This wheel takes the drive from a servo motor to the hollow gear unit that rolls a robot's forearm. Distances count from the motor's mounting face.

- Motor shaft: 19 mm, shoulder at 3.5 mm, end at 35 mm. A 6 mm wide key lies from 9 to 34 mm, and the end has an M5 thread.
- Mating gear: 40 teeth, module 1.5, 20° pressure angle, its axis 54 mm away. Its teeth lie from 23 to 37 mm.
- The housing's pocket is 56 mm across and 42 mm deep. A 4 mm end washer must fit in it too.
- The mating gear sees 5.5 Nm at peak, and the motor runs at up to 5,230 rpm, reversing often, in grease.
- The shop can hob teeth but can't grind them.
- 500 a year.

A centre distance of 54 mm at module 1.5 needs 72 teeth in all, so this wheel has 32. Its tip diameter is 51 mm, which passes the 56 mm pocket.

The load is small: 5.5 Nm at a 30 mm radius is 183 N on the teeth. Accuracy matters more. Hardening after cutting would warp teeth that can't be ground, so I use 42CrMo4 bar already tempered to 30 HRC. It is turned, broached for the key, and finish-hobbed on its bore. The teeth are 0.03 mm thin, for backlash.

The toothed part is 16 mm wide and lies from 20 to 36 mm, which gives 13 mm of contact. Behind it the hub narrows to 32 mm, below the tooth roots, so the hob runs out freely. The wheel ends 1 mm beyond the shaft, so the end washer clamps it against the shoulder, with 2 mm left in the pocket.

CAD program (FreeCAD, mm):

```python
"""A4 pinion. z = 0 is its end on the motor shaft's shoulder, 3.5 from the motor's mounting face; +z points to the shaft's end."""

import math
import FreeCAD as App
import Part
from FreeCAD import Vector

Z = Vector(0, 0, 1)
LEAD_IN = 0.5
KEYS = {12: (4, 4, 2.5), 14: (5, 5, 3), 19: (6, 6, 3.5), 24: (8, 7, 4)}  # DIN 6885: shaft: width, height, depth in the shaft


def sin(degrees):
    return math.sin(math.radians(degrees))


def cos(degrees):
    return math.cos(math.radians(degrees))


A4_MODULE = 1.5
A4_PINION_TEETH = 32
BACKLASH = 0.02  # off the thickness of each wheel's teeth, times the module
KEY_PLAY = 0.1
BORE = 19
HUB = 32
LENGTH = 32.5
WIDTH = 16


def flank(module, teeth, steps=5):
    """(radius, half angle) up one flank of an involute tooth, from the root."""
    pitch = module * teeth / 2
    base, root, tip = pitch * cos(20), pitch - 1.25 * module, pitch + module
    roll = lambda r: math.sqrt(r * r / base / base - 1) - math.acos(base / r)
    half = lambda r: math.degrees((math.pi / 2 - BACKLASH) / teeth + roll(pitch) - roll(r))
    low = max(base + 0.02, root + 0.3 * module)
    return [(root, half(low) + math.degrees(0.2 * module / root))] + [(r, half(r)) for r in (low + (tip - low) * k / (steps - 1) for k in range(steps))]


def tooth_gaps(z, module, teeth, height):
    """The gaps of a spur wheel that has a tooth on its x axis."""
    rows = flank(module, teeth, 3)
    up, down = ([Vector(r * cos(mid + s * a), r * sin(mid + s * a), z) for r, a in rows] for mid, s in ((0, 1), (360 / teeth, -1)))
    out = [p + Vector(p.x, p.y, 0).normalize() * module for p in (up[-1], down[-1])]
    root = Part.makePolygon([down[1], down[0], up[0], up[1]])
    rim = Part.makePolygon([up[-1], *out, down[-1]])
    wire = Part.Wire([
        *root.Edges,
        Part.Arc(up[1], up[2], up[3]).toShape(),
        *rim.Edges,
        Part.Arc(down[3], down[2], down[1]).toShape(),
    ])
    gap = Part.Face(wire).extrude(Z * height)
    return [gap.rotated(Vector(0, 0, 0), Z, 360 * k / teeth) for k in range(teeth)]


def keyway_top(bore):
    _, height, depth = KEYS[bore]
    return bore / 2 + height - depth + 3 * KEY_PLAY


def keyway(bore, low, high):
    """DIN 6885, in a hub, toward +x."""
    width = KEYS[bore][0]
    return Part.makeBox(keyway_top(bore), width, high - low, Vector(0, -width / 2, low))


def pinion_profile():
    """(radius, height) points, with the corners broken."""
    tip, r, hub, c = A4_MODULE * (A4_PINION_TEETH + 2) / 2, BORE / 2, HUB / 2, LEAD_IN
    low = LENGTH - WIDTH
    return [
        (r, 0.3), (r + 0.3, 0),
        (hub - c, 0), (hub, c),
        (hub, low),
        (tip - c, low), (tip, low + c),
        (tip, LENGTH - c), (tip - c, LENGTH),
        (r + c, LENGTH), (r, LENGTH - c),
    ]


points = [Vector(r, 0, z) for r, z in pinion_profile()]
blank = Part.Face(Part.makePolygon([*points, points[0]])).revolve(Vector(0, 0, 0), Z, 360)

gaps = tooth_gaps(LENGTH - WIDTH, A4_MODULE, A4_PINION_TEETH, WIDTH)
result = blank.cut([*gaps, keyway(BORE, 0, LENGTH)]).removeSplitter()
Part.show(result)
```
